A coffee grinder must stand over a brewer in a kiosk, on a support that rests on a deck and on a ledge at the left wall; 200 a year. In mm from the centreline (x), the front (y) and the deck's top (z), the deck has M5 threads at x −205, y 142 and 264, and the ledge, its top at z 338, at x −489, y 150 and 260; the grinder's flange sits at z 340 round x −315, y 200, with an 80 mm body hanging through, M4 screws at y 148 and 252 and a 22 mm spout at x −406, and a brace for a lid magazine takes M4 screws at x −236, y 209 and 241. The brewer fills the space from x −500 to −228, a lid unit, its base 76 mm in radius and its cams sweeping out to 85 mm from z 11 up, stands on the deck round x −125, y 225, and grinder and beans weigh 80 N in an area that gets wet.

The brewer leaves no place for a second leg, so the stand has one leg on the right and leans on the ledge at the left. That leg must pass between brewer and lid unit, a gap of 18 mm at the lid unit's cams. A bent sheet does so with 8 mm free on each side, where a tube or casting would crowd them. The foot is cut out to a 77 mm radius round the lid unit's base, and the cams turn above it.

It is one piece of 2 mm stainless 304, laser-cut, bent twice and passivated, 150 mm deep. Beside the 82 mm hole for the grinder and the holes for its two nuts, 57 mm of sheet remains. The 80 N there bends it with 5 N m, about 130 MPa, nearly two thirds of yield. Jolts could use up the rest, so the hopper should travel empty.

Clinch nuts give the grinder and the magazine's brace proper M4 threads in thin sheet. The spout has a 30 mm hole, so that it never touches.

The model, in build123d:

```python
"""Grinder stand. x and y are the brief's; z = 0 is the stand's top face, 340 above the deck's top."""

from math import cos, radians, sin
from build123d import *

UP = (0, 0, 1)
DOWN = (0, 0, -1)
RIGHT = (1, 0, 0)
AFT = (0, 1, 0)
BOTH = (-1, 1)
CLEAR = {3: 3.4, 4: 4.5, 5: 5.5, 6: 6.6, 8: 9}  # ISO 273 clearance holes
CLINCH = {3: 4.2, 4: 5.4, 5: 6.4, 6: 8.7}  # holes for clinch nuts
PITCH = {3: 0.5, 4: 0.7, 5: 0.8, 6: 1, 8: 1.25, 16: 2}
SHEET = 2
LIP = 25
BRIDGE = 1060
SHELF = 1400
LEDGE_Y = 370
LEDGE_X = 489
LEDGE_HOLES = (-220, -110, 110, 220)
LID_AT = (-125, 225)
LID_PLATE_R = 76
LID_STAY_SCREWS = [(-236, LID_AT[1] + s * 16) for s in BOTH]
BREWER_X = -305
BREWER_YS = (200, 380)
DOSE_X = BREWER_X - 101
GRINDER_X = -315
GRINDER_HOLES = 104
STAND_YS = (128, 278)
STAND_LEG_X = -218
STAND_SCREWS = [(STAND_LEG_X + 13, y) for y in (STAND_YS[0] + 14, STAND_YS[1] - 14)]
STAND_LEDGE_SCREWS, SHELF_LEDGE_SCREWS = [[(-LEDGE_X, LEDGE_Y + y) for y in ys] for ys in (LEDGE_HOLES[:2], LEDGE_HOLES[2:])]
SHELF_LEFT = -500


def wall(y):
    """The plane at y, with x to the right and z up; its normal points to the front."""
    return Plane.XZ.offset(-y)


def facing(at, way, x=None):
    """A place whose z points that way."""
    return Plane(origin=at, z_dir=way, x_dir=x or (AFT if abs(way[0]) > 0.9 or way[0] and not way[1] else RIGHT)).location


def polar(r, angle, at=(0, 0)):
    return at[0] + r * cos(radians(angle)), at[1] + r * sin(radians(angle))


def pair(half, at=(0, 0), angle=0):
    return [polar(s * half, angle, at) for s in BOTH]


def drill(points, way, d, depth, blind=False):
    """Holes from these points in the part at hand; a blind one ends in the drill's point."""
    with Locations(*[facing(at, way) for at in points]):
        Cylinder(d / 2, depth, align=(Align.CENTER, Align.CENTER, Align.MIN), mode=Mode.SUBTRACT)
        if blind:
            core = d - PITCH[d] if blind == "tapped" else d
            with Locations((0, 0, depth)):
                Cone(core / 2, 0, 0.3 * core, align=(Align.CENTER, Align.CENTER, Align.MIN), mode=Mode.SUBTRACT)


def folded(path, t, r=None):
    """Section of bent sheet: one face follows the path, the metal lies to its left, bends have inside radius r."""
    r, outer = r or t, [Vector(p) for p in path]
    normals = [(b - a).normalized().rotate(Axis.Z, 90) for a, b in zip(outer, outer[1:])]
    inner = [p + (a + b) * (t / (1 + a.dot(b))) for p, a, b in zip(outer, [normals[0], *normals], [*normals, normals[-1]])]
    with BuildSketch() as section:
        Polygon(*map(tuple, inner[::-1]), *map(tuple, outer), align=None)
        for p, q, a, b in zip(outer[1:], inner[1:], normals, normals[1:]):
            for corner, radius in zip((p, q), (r + t, r) if a.cross(b).Z > 0 else (r, r + t)):
                fillet(section.vertices().sort_by_distance(corner)[0], radius)
    return section.sketch


drop = BRIDGE - SHELF
with BuildPart() as part:
    extrude(wall(STAND_YS[0]) * folded([(STAND_LEG_X + LIP, drop + SHEET), (STAND_LEG_X, drop + SHEET), (STAND_LEG_X, 0), (SHELF_LEFT, 0)], SHEET), STAND_YS[1] - STAND_YS[0], dir=AFT)
    drill([(x, y, drop) for x, y in STAND_SCREWS], UP, CLEAR[5], SHEET)
    drill([(*LID_AT, drop)], UP, 2 * LID_PLATE_R + 2, SHEET)  # clears the lid unit's base
    for points, d in ((STAND_LEDGE_SCREWS, CLEAR[5]), ([(GRINDER_X, BREWER_YS[0])], 82), ([(DOSE_X, BREWER_YS[0])], 30), (pair(GRINDER_HOLES / 2, (GRINDER_X, BREWER_YS[0]), 90) + LID_STAY_SCREWS, CLINCH[4])):
        drill([(x, y, 0) for x, y in points], DOWN, d, SHEET)

result = part.part
```
